This part joins a palletizing robot's swing reducer to its pedestal and lets the harness in. Datum: centre of its foot, z up, y rearward.

- Pedestal: M20 threads at (±275, ±220) and (±220, ±275); 16 mm dowels at (250, 250) and (−250, −250).
- Reducer: 400 mm face at z 185; sixteen M16 on 300, first at 11.25°; old grease leaves at x 80.
- Cable pipe: flange 138 × 12, half sunk in that face; four M6 on 122 at 45°. The harness rises into it from a coil on the pedestal.
- Connector plate: 480 × 230, centred at y 500, z 137; M6 at x ±75 and ±225, 100 above and below centre.
- Swing stop: 25.4 thick, 32 wide, 86 between end centres; rear face at y 297.5. It pivots on a 16 mm screw at z 178 and must be caught 40° either side of upright, under 35 kN.
- Harness clamp: its bracket sits in the chamber on a face at y 192 that looks rearward, with M6 at x ±24, z 129.
- Earth studs: three M6 in the connector box's front wall, at x 150, 90 and −60, z 182.
- Blocks that limit the swing to suit the cell: four seats at z 185, 288 from the axis at 45°, each with two M16 48 apart.
- Zero pin: 10 mm, hangs from the turning part over (90, −246) when the swing stands at zero; the mastering gauge lines it up with a 6 mm hole in the deck.

Swing torque peaks at 10 kN m. 600 a year.

A hollow, heavy part with a cable chamber suits a casting. Grey iron is cheap and stiff, and at 600 a year the pattern pays. It is sand-cast round cores and machined mainly from three sides.

The foot is 33 mm thick under the M20 heads, and the chamber's walls are 22. The deck is 35 thick on four ribs. Under the reducer's bolts a ring deepens it to 51, so that threads 34 deep stay blind and grease can't reach the cables. The harness's way up has a 14 mm rounded mouth. A 138.1 mm recess, 6 deep, centres the pipe's flange, whose upper half can centre the reducer.

A box at the rear carries the connector plate and opens into the chamber by a duct of 244 × 116. Two solid horns beside the stop's pivot catch it at 40° each way. A drilled passage takes the grease out to the side.

The model, in CadQuery:

```python
"""Base."""

import math
import cadquery as cq

X, Y, Z = cq.Vector(1, 0, 0), cq.Vector(0, 1, 0), cq.Vector(0, 0, 1)
STOCK = 4  # machining stock on castings
OVER = STOCK + 0.5
LEAD_IN = 0.5  # chamfer on seats, spigots and shaft ends
PITCH = {6: 1, 16: 2}
GROOVE_WIDE = 4
GROOVE_DEEP = 2.3
PIPE_O_RING = 100
FLOAT = 0.5  # end play under the head of the swing stop's pivot screw


def along(point, z, x=None):
    """The place at a point whose own z axis looks along z."""
    return cq.Location(cq.Plane(point, x or (Y if abs(z.x) > 0.9 else X), z))


def at(place, *point):
    return (place * cq.Location(cq.Vector(*point))).toTuple()[0]


def ring(d, z, count, first=0):
    """Points on a bolt circle, at even steps."""
    angles = [math.radians(first + 360 * k / count) for k in range(count)]
    return [(d / 2 * math.cos(a), d / 2 * math.sin(a), z) for a in angles]


def both(size):
    return -size, size


FOOT, FOOT_CORNER, FOOT_HIGH, BASE_WIDE, BASE_HIGH, BASE_WALL = 610, 40, 35, 560, 180, 20
DECK_RING_UNDER, DECK_UNDER, CARRIER_SEAT, CARRIER_SEAT_D = 134, 150, 185, 410
DUCT_ON, DUCT = along((0, 215, 86), Y), (244, 116)  # from the connector box into the base
BOX_WIDE, BOX_HIGH, BOX_FRONT, BOX_BACK, BOX_MIDDLE, BOX_WALL = 530, 262, 325, 500, 137, 14
BOX_WINDOW = (420, 170)
BASE_BOLTS = [(x, y) for x in both(275) for y in both(220)] + [(x, y) for x in both(220) for y in both(275)]
BASE_BOLTS_GRIP = 33
PIPE_SEAT = CARRIER_SEAT - 6
PANEL_ON, PANEL = along((0, BOX_BACK, BOX_MIDDLE), Y, -X), (480, 230)
PANEL_SEAT, PANEL_SEAT_CORNER = (PANEL[0] + 8, PANEL[1] + 8), 12
PANEL_SCREWS = [at(PANEL_ON, x, y, 0) for x in (-225, -75, 75, 225) for y in both(100)]
BASE_DOWELS = [(-250, -250, 0), (250, 250, 0)]
STOP_SEAT, STOP_SEAT_CORNER = (40, 86), 16  # for the blocks that limit the swing to suit the cell, ISO 10218-1
STOP_SEATS_ON = [
    cq.Location((0, 0, 0), (0, 0, 1), 45 + 90 * k) * cq.Location((288, 0, CARRIER_SEAT)) for k in range(4)
]
SWING_STOP, SWING_STOP_THICK, SWING_STOP_LEAN = (86, 32), 25.4, 40
STOP_PIVOT_ON, STOP_PIVOT_LONG = along((0, 297.5, 178), Y, Z), 40
HORN_OUTLINE = [(-18, -118), (54, -92), (54, 92), (-18, 118), (-18, -118)]  # from the pivot: up, aside
HORN_CORNER = 8
DRAIN_ON, DRAIN_FROM = (280, 0, 160), (80, 0, CARRIER_SEAT)  # old grease leaves under the reducer
BRACKET_WIDE = 72
BASE_BRACKET_ON = along((0, 192, 102), Z, Y)
BASE_EARTHS_ON = [along((x, BOX_FRONT + BOX_WALL + 8, 182), Y) for x in (150, 90, -60)]


def spin(points):
    """The solid that (radius, z) points sweep round z."""
    return cq.Workplane("XZ").polyline(points).close().revolve(360, (0, 0, 0), (0, 1, 0))


def holes(points, out, profile):
    """What a spun profile takes away at each of the points; its mouth lies at z = 0, and out looks out of the metal."""
    tool = spin(profile).val()
    return cq.Workplane().newObject([tool.moved(along(p, out)) for p in points])


def drill(points, out, d, depth):
    r = d / 2
    return holes(points, out, [(0, -depth - 0.6 * r), (r, -depth), (r, 1), (0, 1)])


def sink(points, out, d, depth):
    """Flat-bottomed holes."""
    return holes(points, out, [(0, -depth), (d / 2, -depth), (d / 2, 1), (0, 1)])


def stepped(points, out, d, depth, core, floor):
    r = d / 2
    return holes(points, out, [(0, -floor - 0.6 * core), (core, -floor), (core, -depth), (r, -depth), (r, 1), (0, 1)])


def tap(points, out, d, depth, pitch=None):
    pitch = pitch or PITCH[d]
    return stepped(points, out, d, depth, d / 2 - pitch / 2, depth + 2 * pitch)


def ream(points, out, d, depth):
    return stepped(points, out, d, depth, d / 2 - 0.03, depth + 1)


def boss(start, direction, d, long, edge=0):
    """A round boss or cored hole, with its far edge rounded."""
    solid = cq.Workplane().circle(d / 2).extrude(long)
    if edge:
        solid = solid.faces(">Z").edges().fillet(edge)
    return cq.Workplane(obj=solid.val().moved(along(start, direction)))


def pad(place, wide, long, high, corner, edge=0, taper=0):
    """A block with round corners that stands on the place, with its far edge rounded."""
    outline = cq.Sketch().rect(wide, long).vertices().fillet(corner)
    block = cq.Workplane().placeSketch(outline).extrude(high, taper=taper)
    if edge:
        block = block.faces(">Z").edges().fillet(edge)
    return cq.Workplane(obj=block.val().moved(place))


def blend(piece, feature, radius, where=lambda point: True):
    """Adds the feature and rounds the edges along which it meets the piece."""
    old = cq.Compound.makeCompound(piece.edges().vals() + feature.edges().vals())

    def meets(edge):
        point = edge.positionAt(0.5)
        return where(point) and old.distance(cq.Vertex.makeVertex(*point.toTuple())) > 1e-3

    return piece.union(feature).edges().filter(meets).fillet(radius)


def base_casting():
    floor = cq.Location((0, 0, -STOCK))
    base = pad(floor, FOOT, FOOT, FOOT_HIGH + STOCK, FOOT_CORNER, taper=2)
    body = pad(cq.Location((0, 0, FOOT_HIGH - 1)), BASE_WIDE, BASE_WIDE, BASE_HIGH - FOOT_HIGH + 1, 175, edge=16, taper=3)
    base = blend(base, body, 6)
    base = base.union(boss((0, 0, BASE_HIGH), Z, CARRIER_SEAT_D, CARRIER_SEAT + STOCK - BASE_HIGH))
    neck = pad(along((0, 230, 88), Y), 280, 160, 110, 20)  # the neck to the connector box
    base = blend(base, neck, 5, lambda p: p.z > 10)
    box = pad(along((0, BOX_BACK - 2, BOX_MIDDLE), -Y), BOX_WIDE, BOX_HIGH, BOX_BACK - 2 - BOX_FRONT, 22, edge=12)
    base = blend(base, box, 5)
    base = base.union(pad(PANEL_ON * cq.Location((0, 0, -2)), *PANEL_SEAT, STOCK + 2, PANEL_SEAT_CORNER))
    inside = BASE_WIDE - 2 * BASE_WALL
    base = base.cut(pad(floor, inside, inside, DECK_UNDER + STOCK, 160, edge=12, taper=3))
    ribs = cq.Workplane(origin=(0, 0, 100)).polarArray(246, 45, 360, 4).box(132, 18, 110)  # ribs under the deck
    base = blend(base, ribs, 5)
    base = base.cut(pad(DUCT_ON, *DUCT, 140, 12))
    base = base.cut(
        pad(along((0, BOX_BACK - 20, BOX_MIDDLE), -Y), BOX_WIDE - 2 * BOX_WALL, BOX_HIGH - 2 * BOX_WALL,
            BOX_BACK - 20 - BOX_FRONT - BOX_WALL, 10, edge=6)
    )
    base = base.cut(pad(PANEL_ON * cq.Location((0, 0, -30)), *BOX_WINDOW, 40, PANEL_SEAT_CORNER))
    # a bell mouth, over which the harness enters the pipe
    base = (
        base.cut(boss((0, 0, DECK_UNDER - 1), Z, 92, 50))
        .edges(cq.selectors.BoxSelector((-50, -50, DECK_UNDER - 1), (50, 50, DECK_UNDER + 1), boundingbox=True))
        .fillet(14)
    )
    # keeps the carrier's threads blind
    base = base.union(spin([(124, DECK_UNDER + 1), (134, DECK_RING_UNDER), (166, DECK_RING_UNDER), (176, DECK_UNDER + 1)]))
    base = base.union(pad(along(at(BASE_BRACKET_ON, -14, 0, 50), -Z, Y), 28, BRACKET_WIDE + 8, 44, 4, edge=3))
    for seat in BASE_EARTHS_ON:
        base = base.union(boss(at(seat, 0, 0, -10), Y, 34, 12, edge=2))

    # the swing stop's horns
    pivot = cq.Workplane(cq.Plane(STOP_PIVOT_ON))
    horns = cq.Sketch().polygon(HORN_OUTLINE).vertices(">X").fillet(HORN_CORNER)
    base = base.union(pivot.workplane(offset=-SWING_STOP_THICK - 1).placeSketch(horns).extrude(60))
    flanks = [
        at(cq.Location((0, 0, 0), (0, 0, 1), side * SWING_STOP_LEAN), up, side * SWING_STOP[1] / 2, 0)[:2]
        for side in (-1, 1)
        for up in (0, sum(SWING_STOP))[::-side]
    ]
    base = base.cut(
        pivot.workplane(offset=1)
        .circle(SWING_STOP[1] / 2 + 3)
        .extrude(-SWING_STOP_THICK - 6)
        .polyline(flanks)
        .close()
        .extrude(-SWING_STOP_THICK - 6)
    )

    x, y, z = DRAIN_ON
    base = base.union(boss((x - 20, y, z), -X, 30, 196, edge=4))  # round the grease drain
    base = base.union(boss((x - 24, y, z), X, 36, 24, edge=2))
    for seat in STOP_SEATS_ON:
        base = base.union(pad(seat * cq.Location((0, 0, -22)), *STOP_SEAT, 22 + STOCK, STOP_SEAT_CORNER))
    return base


piece = base_casting()

# the foot and the swing carrier's seat
piece = piece.cut(cq.Workplane(origin=(0, 0, -OVER / 2)).box(FOOT + 4, FOOT + 4, OVER))
piece = piece.cut(boss((0, 0, CARRIER_SEAT), Z, 420, OVER))
piece = piece.cut(tap(ring(300, CARRIER_SEAT, 16, 11.25), Z, 16, 34))

# the pipe's seat, with its O-ring groove and screws
r = 138.1 / 2
piece = piece.cut(
    spin([(0, PIPE_SEAT), (r, PIPE_SEAT), (r, CARRIER_SEAT - LEAD_IN), (r + LEAD_IN, CARRIER_SEAT),
          (r + LEAD_IN, CARRIER_SEAT + 1), (0, CARRIER_SEAT + 1)])
)
r = PIPE_O_RING / 2 - 0.5
piece = piece.cut(
    spin([(r, PIPE_SEAT - GROOVE_DEEP), (r + GROOVE_WIDE, PIPE_SEAT - GROOVE_DEEP), (r + GROOVE_WIDE, PIPE_SEAT), (r, PIPE_SEAT)])
)
piece = piece.cut(tap(ring(122, PIPE_SEAT, 4, 45), Z, 6, 15))
piece = piece.cut(ream(BASE_DOWELS, -Z, 16.03, 22))

# the swing stops' seats
for seat in STOP_SEATS_ON:
    piece = piece.cut(boss(at(seat, 0, 0, 0), Z, 96, OVER))
piece = piece.cut(tap([at(seat, 0, y, 0) for seat in STOP_SEATS_ON for y in both(24)], Z, 16, 22))

# the reamed hole that the mastering gauge lines up with the zero pin above it when the swing stands at zero
piece = piece.cut(ream(ring(524, BASE_HIGH, 1, -70), Z, 6, 8))

piece = piece.cut(sink([at(seat, 0, 0, 2) for seat in BASE_EARTHS_ON], Y, 26, 2))
piece = piece.cut(sink([at(STOP_PIVOT_ON, 0, 0, STOP_PIVOT_LONG + 1.5)], Y, 26, 2))

# the connector panel's seat
piece = piece.cut(cq.Workplane(origin=(0, BOX_BACK + OVER / 2, BOX_MIDDLE)).box(BOX_WIDE, OVER, BOX_HIGH))
piece = piece.cut(tap(PANEL_SCREWS, Y, 6, 10))

# the holding-down bolts
piece = piece.cut(sink([(x, y, BASE_BOLTS_GRIP + 2) for x, y in BASE_BOLTS], Z, 32, 2))
piece = piece.cut(drill([(x, y, BASE_BOLTS_GRIP) for x, y in BASE_BOLTS], Z, 22, BASE_BOLTS_GRIP + 1))

# the grease drain
piece = piece.cut(tap([DRAIN_ON], X, 20, 14, 1.5))
piece = piece.cut(drill([DRAIN_ON], X, 17.5, DRAIN_ON[0] - DRAIN_FROM[0]))
piece = piece.cut(drill([DRAIN_FROM], Z, 10, 24))

# the earths, the clamp bracket and the swing stop's pivot
piece = piece.cut(tap([at(seat, 0, 0, 0) for seat in BASE_EARTHS_ON], Y, 6, 12))
piece = piece.cut(tap([at(BASE_BRACKET_ON, 0, y, 27) for y in both(24)], Y, 6, 14))
piece = piece.cut(drill([at(STOP_PIVOT_ON, 0, 0, STOP_PIVOT_LONG - FLOAT)], Y, 16.5, STOP_PIVOT_LONG))

result = piece
```
